One shaft carries everything that turns in a 54 N m servo motor. Positions are from the flange face, plus toward the machine.

- Coupling: 35 mm, +0.01/0, tip at +79, key 10 x 8 x 56.
- Lip seal for 50 mm: +0.5 to −7.5.
- Front bearing, 50 bore: −12 to −32, held by a 2 mm circlip and 0.5 mm shim.
- Brake hub, 57 bore: −76 to −91, key 6 x 6 x 14.
- Rotor plates, 50 bore with a 6 x 2.5 tab: −140 to −280, between two 6 mm balance plates, then a 5 mm retaining ring. These last three have a plain 49.96 bore.
- Rear bearing, 30 bore: −295 to −314.
- Encoder: 1:3 taper, 13 mm at −326 and 18 long, M4 screw, 2 mm pin at −331.
- Loads at the tip: 1,470 N across, 490 N along.
- Up to 2,500 r/min; 3,000 a year.

Hub and front bearing go on from the front, plates and rear bearing from the rear. The largest diameter therefore lies in the middle: two 59.5 mm shoulders, one for the hub and one for the rotor plates. Between them the shaft is 46 mm.

Stress is low. At the closed end of the output keyway, 1,470 N × 56 mm over 3,570 mm³ gives 23 MPa in bending, and 54 N m over 7,780 mm³ gives 7 MPa in shear: together 26 MPa. The keyway's notch may raise that 2.5 times, to 65 MPa. C45 bears some 200 MPa in reversed bending, so plain C45 is enough. It is turned, milled and ground, and only the seal's track is hardened.

The seal runs on a 49.95 mm collar, over which the bearing slides to its 50.01 mm journal. A 2 mm radius eases the step down to 35 mm. The seats for hub and plates are 0.04 mm over nominal. The output keyway is 5 mm deep and open at the tip. Centres at both ends serve turning, grinding and assembly, and the rear one leads into the M4 thread.

The part in CadQuery (millimetres):

```python
"""Shaft."""

from math import radians, tan
import cadquery as cq

LEAD_IN = 0.5
PITCH = {2: 0.4, 3: 0.5, 4: 0.7, 6: 1, 8: 1.25}
TAP_DRILL = {2: 1.6, 3: 2.5, 4: 3.3, 6: 5, 8: 6.8}
FLANGE_T = 18
FRONT_BEARING = (50, 90, 20)  # 6210: bore, outside, width; it lasts 30,000 h at the permitted shaft loads
FRONT_BEARING_X = -12
JOURNAL_X = FRONT_BEARING_X - FRONT_BEARING[2]
FRAME_L = 320
FRAME_END = -FLANGE_T - FRAME_L
STACK_X, STACK_L = -140, 140
CORE_BORE = 50
TAB_W, TAB_H = 6, 2.5
BALANCE_T = 6
CORE_END_X = STACK_X - STACK_L - BALANCE_T
CORE_RING_T = 5
CORE_SPARE = 2
ROTOR_GRIP, BEARING_GRIP = 0.04, 0.01
TIP_X, TIP_D, COLLAR_X, COLLAR_D, COLLAR_R = 79, 35, 19, 49.95, 2
KEY, KEY_X, KEYWAY_DEPTH, CENTRE_D = (10, 8, 56), 51, 5, 4
KEY_GRIP = 0.03  # the keyways are P9
CLIP_D, CLIP_W, CLIP_T = 47, 2.15, 2  # DIN 471 groove
CLIP_SHIM = (50.1, 62, 0.5)  # DIN 988, chosen from 0.1 to 1 so that the circlip just enters
CLIP_X = FRONT_BEARING_X + CLIP_SHIM[2] + CLIP_T
NECK_D, HUB_SEAT_D, SHOULDER_D, SHOULDER_W, WAIST_D, TAIL_D = 56.6, 57, 59.5, 5, 46, 37
HUB_KEY, HUB_KEYWAY_DEPTH = (6, 6, 14), 3.5
REAR_BEARING, WAVE_H = (30, 72, 19), 3  # 6306
REAR_SEAT_Z = 19  # the floor of its sleeve's seat, ahead of the frame's end
SLEEVE_FLOOR = 2
WAVE_X = FRAME_END + REAR_SEAT_Z + SLEEVE_FLOOR
REAR_BEARING_X = WAVE_X + WAVE_H + REAR_BEARING[2]
STUB_D, STUB_X = 20, -326
TAPER, TAPER_D, TAPER_L, TAPER_CENTRE_D, TAPER_TAP = 1 / 3, 13, 18, 5.3, 8.5  # the encoder's seat, with an M4 centre hole
TAIL_X = STUB_X - TAPER_L
DRIVE_PIN, DRIVE_PIN_X, DRIVE_PIN_R = (2, 5), -331, 2.2  # it lets the encoder on in one position only
HUB_X = -91
HUB_L = 15


def half_section(outline):
    """The outline that a turned piece is revolved from; outline is (diameter, z)."""
    return cq.Workplane("XZ").polyline([(d / 2, z) for d, z in outline]).close()


def tapped_hole(size, depth):
    """A blind tapped hole that runs down from z = 0: the thread, two pitches for the tap's lead, the drill's point."""
    bottom = depth + 2 * PITCH[size]
    return half_section([(0, 0), (size, 0), (size, -depth), (TAP_DRILL[size], -depth), (TAP_DRILL[size], -bottom),
                         (0, -bottom - TAP_DRILL[size] / 2 / tan(radians(70)))]).revolve(360, (0, 0, 0), (0, 1, 0))


def drilled_hole(d, depth):
    """A blind hole that runs down from z = 0 and ends in the drill's point."""
    return half_section([(0, 0), (d, 0), (d, -depth), (0, -depth - d / 2 / tan(radians(59)))]).revolve(360, (0, 0, 0), (0, 1, 0))


def taper_d(x):
    return TAPER_D - TAPER * (STUB_X - x)


def shaft_outline():
    """From the tip to the encoder's taper."""
    c, journal, tail = LEAD_IN, FRONT_BEARING[0] + BEARING_GRIP, REAR_BEARING[0] + BEARING_GRIP
    hub, core = HUB_SEAT_D + ROTOR_GRIP, CORE_BORE + ROTOR_GRIP
    core_end = CORE_END_X - CORE_RING_T - CORE_SPARE
    return [(TIP_D - 2, TIP_X), (TIP_D, TIP_X - 1), (TIP_D, COLLAR_X), (COLLAR_D - 2, COLLAR_X), (COLLAR_D, COLLAR_X - 2),
            (COLLAR_D, CLIP_X), (CLIP_D, CLIP_X), (CLIP_D, CLIP_X - CLIP_W), (journal, CLIP_X - CLIP_W), (journal, JOURNAL_X),
            (NECK_D, JOURNAL_X), (NECK_D, HUB_X + HUB_L + 2), (hub, HUB_X + HUB_L + 1), (hub, HUB_X),
            (SHOULDER_D, HUB_X), (SHOULDER_D, HUB_X - SHOULDER_W), (WAIST_D, HUB_X - SHOULDER_W), (WAIST_D, STACK_X + BALANCE_T + SHOULDER_W),
            (SHOULDER_D, STACK_X + BALANCE_T + SHOULDER_W), (SHOULDER_D, STACK_X + BALANCE_T), (core, STACK_X + BALANCE_T),
            (core, core_end + 1), (core - 2 * c, core_end),
            (TAIL_D, core_end), (TAIL_D, REAR_BEARING_X), (tail, REAR_BEARING_X), (tail, WAVE_X + WAVE_H), (tail - 2 * c, WAVE_X + WAVE_H - 1),
            (STUB_D, WAVE_X + WAVE_H - 1), (STUB_D, STUB_X + c), (STUB_D - 2 * c, STUB_X), (TAPER_D, STUB_X), (taper_d(TAIL_X), TAIL_X)]


def keyways():
    """Each keyway: its floor's radius, its width, and where its two round ends reach to."""
    hub_middle = HUB_X + HUB_L / 2
    return [(TIP_D / 2 - KEYWAY_DEPTH, KEY[0] - KEY_GRIP, KEY_X - KEY[2] / 2, TIP_X + KEY[0]),
            (HUB_SEAT_D / 2 - HUB_KEYWAY_DEPTH, HUB_KEY[0] - KEY_GRIP, hub_middle - HUB_KEY[2] / 2, hub_middle + HUB_KEY[2] / 2),
            (CORE_BORE / 2 - TAB_H - 0.3, TAB_W, STACK_X - STACK_L - 3 * BALANCE_T, STACK_X + BALANCE_T - 1)]


cone = tan(radians(30))
shaft = half_section([(0, TIP_X - CENTRE_D / 2 / cone), (CENTRE_D, TIP_X), *shaft_outline(),
                      (TAPER_CENTRE_D, TAIL_X), (0, TAIL_X + TAPER_CENTRE_D / 2 / cone)]).revolve(360, (0, 0, 0), (0, 1, 0))
shaft = (
    shaft.edges("%CIRCLE")
    .filter(lambda e: abs(e.Center().z - COLLAR_X) < 0.1 and e.radius() < TIP_D / 2 + 0.1)
    .fillet(COLLAR_R)
)
for floor, width, start, end in keyways():
    keyway = (
        cq.Workplane("XZ", origin=(0, floor, (start + end) / 2))
        .slot2D(end - start, width, 90)
        .extrude(-2 * KEYWAY_DEPTH)
    )
    shaft = shaft.cut(keyway)
shaft = shaft.cut(tapped_hole(4, TAPER_TAP).rotate((0, 0, 0), (1, 0, 0), 180).translate((0, 0, TAIL_X)))
shaft = shaft.cut(
    drilled_hole(DRIVE_PIN[0], TAPER_D / 2 - DRIVE_PIN_R + LEAD_IN)
    .rotate((0, 0, 0), (1, 0, 0), -90)
    .translate((0, TAPER_D / 2, DRIVE_PIN_X))
)

result = shaft
```
